Film frames (bore 350, outside 400, flats 380 mm) lie on this deck above a UV source, and slide off forward. From its top centre, y rearward: it seats 7.8 mm down on a ring (bore radius 194, recess 212.3) by M3 screws at radius 208 on the diagonals; a 366 x 4 mm window hangs beneath, top 3 mm down, between sponge gaskets set to 0.8 mm, held by a clamp ring with twelve M3 screws at radius 188.5, from 15 degrees. An adapter hangs on three pegs, 2 x 1.3 mm, reaching radius 179.5 at 30, 150 and 270 degrees, its top 0.2 mm down. Passing up are a 10 mm damper cap (y 204), a 25 x 6 mm keeper (y -208.5) and, to 2.5 mm down, 5 mm switches (±40, -202) that must stay covered. Nitrogen rises at (±138, ±156); air leaves under the rear edge. Sixty a year.

The top must be flat and wipeable, with the glass close beneath, so I mill the deck from 6061-T6 plate and anodise it.

The thickness adds up from the window: a 2.2 mm lip, 4 mm of glass and two gaskets at 0.8 mm make 7.8 mm. The bore of 351 mm clears the frame's opening and leaves 14.5 mm of land under its flats. The window's pocket has 1 mm of room all round.

In front of y -196 the top drops 1.5 mm, so a frame slid forward offers an edge to grip. The tape slides and fingers grip or wipe over more than the bore and the rim behind this step: a break on these two alone would leave sharp the edge of the step, the rim in front of it, the keeper's notch, the peg notches and the gas and damper holes. So the top edges of all of them have the same 0.3 mm chamfer. Over the switches, blind pockets from below leave a 0.8 mm skin that no finger can pass.

The peg notches are 1.5 mm deep and leave only 0.7 mm of lip, enough for a light adapter but the thinnest place. A 13 mm hole round the damper opens into a 6 x 5 mm slot underneath; air escapes that way, round a corner. Four 4 mm holes admit the nitrogen.

CAD program (CadQuery, mm):

```python
"""Deck. Its top is z = 0."""

from math import cos, radians, sin
import cadquery as cq


def polar(r, angles):
    return [(r * cos(radians(a)), r * sin(radians(a))) for a in angles]


def corners(x, y):
    return [(-x, -y), (x, -y), (x, y), (-x, y)]


CLEAR = {3: 3.4, 4: 4.5, 5: 5.5}  # clearance holes
SINK = {3: 6.8, 4: 9.0}  # countersinks for ISO 10642
BREAK = 0.3  # on the top edges that a hand or the tape meets
GAS_ANGLE, GAS_D = 48.5, 4
BLEED_W, BLEED_H = 6, 5  # slot under the deck
DECK_R = 212
DECK_BORE_R = 175.5
DECK_PROUD = 1.5
DECK_SCREW_R = 208
GLASS_D, GLASS_T, GLASS_ROOM, LIP_T = 366, 4, 1, 2.2
GASKET_SET = 0.8
CLAMP_SCREWS = polar(188.5, range(15, 360, 30))
CLAMP_TAP = (5.8, 6.6)
DECK_T = LIP_T + GLASS_T + 2 * GASKET_SET
DECK_SCREWS = polar(DECK_SCREW_R, range(45, 360, 90))
GAS_HOLES = corners(*polar(DECK_SCREW_R, [GAS_ANGLE])[0])
PEG_ANGLES = (30, 150, 270)
PEG_L = 10
PEG_NOTCH_R, PEG_NOTCH_W, PEG_NOTCH_H = 178, 4, 1.5
CHORD_Y = -196
NOTCH_W, NOTCH_Y, NOTCH_R = 30, -201, 2.5
SWITCHES = [(-40, -202), (40, -202)]
SWITCH_POCKET_D, SWITCH_POCKET_H = 7, 5.5
DAMPER_Y = 204
DAMPER_HOLE_D = 13

notch = (
    cq.Workplane("XY")
    .center(0, NOTCH_Y - NOTCH_W / 2)
    .rect(NOTCH_W, NOTCH_W)
    .extrude(-DECK_T)
    .edges("|Z")
    .fillet(NOTCH_R)
)

# the lower front, its rim and notch broken before it joins the step
front = (
    cq.Workplane("XY", origin=(0, 0, -DECK_PROUD))
    .circle(DECK_R)
    .extrude(DECK_PROUD - DECK_T)
    .cut(notch)
    .faces(">Z")
    .edges()
    .chamfer(BREAK)
    .moveTo(0, CHORD_Y + DECK_R)
    .rect(3 * DECK_R, 2 * DECK_R)
    .cutBlind(DECK_PROUD - DECK_T)
)

# from the top
deck = (
    cq.Workplane("XY")
    .circle(DECK_R)
    .circle(DECK_BORE_R)
    .extrude(-DECK_T)
    .moveTo(0, CHORD_Y - DECK_R / 2)
    .rect(2 * DECK_R, DECK_R)
    .cutBlind(-DECK_T)
    .union(front)
    .moveTo(0, DAMPER_Y)
    .circle(DAMPER_HOLE_D / 2)
    .cutBlind(-DECK_T)
    .pushPoints(GAS_HOLES)
    .circle(GAS_D / 2)
    .cutBlind(-DECK_T)
    .polarArray(PEG_NOTCH_R - PEG_L / 2, PEG_ANGLES[0], 360, len(PEG_ANGLES))
    .slot2D(PEG_L + PEG_NOTCH_W, PEG_NOTCH_W)
    .cutBlind(-PEG_NOTCH_H)
    .faces(">Z")
    .edges()
    .chamfer(BREAK)
    .pushPoints(DECK_SCREWS)
    .cskHole(CLEAR[3], SINK[3], 90)
)

# from the underside
thread, drill = CLAMP_TAP
result = (
    deck.copyWorkplane(cq.Workplane("XY", origin=(0, 0, -DECK_T)))
    .moveTo(0, 0)
    .circle(GLASS_D / 2 + GLASS_ROOM)
    .cutBlind(DECK_T - LIP_T)
    .pushPoints(SWITCHES)
    .circle(SWITCH_POCKET_D / 2)
    .cutBlind(SWITCH_POCKET_H)
    .moveTo(0, DAMPER_Y)
    .rect(2 * DECK_R, BLEED_W)
    .cutBlind(BLEED_H)
    .pushPoints(CLAMP_SCREWS)
    .circle(2.5 / 2)
    .cutBlind(drill)
    .pushPoints(CLAMP_SCREWS)
    .circle(3 / 2)
    .cutBlind(thread)
)
```
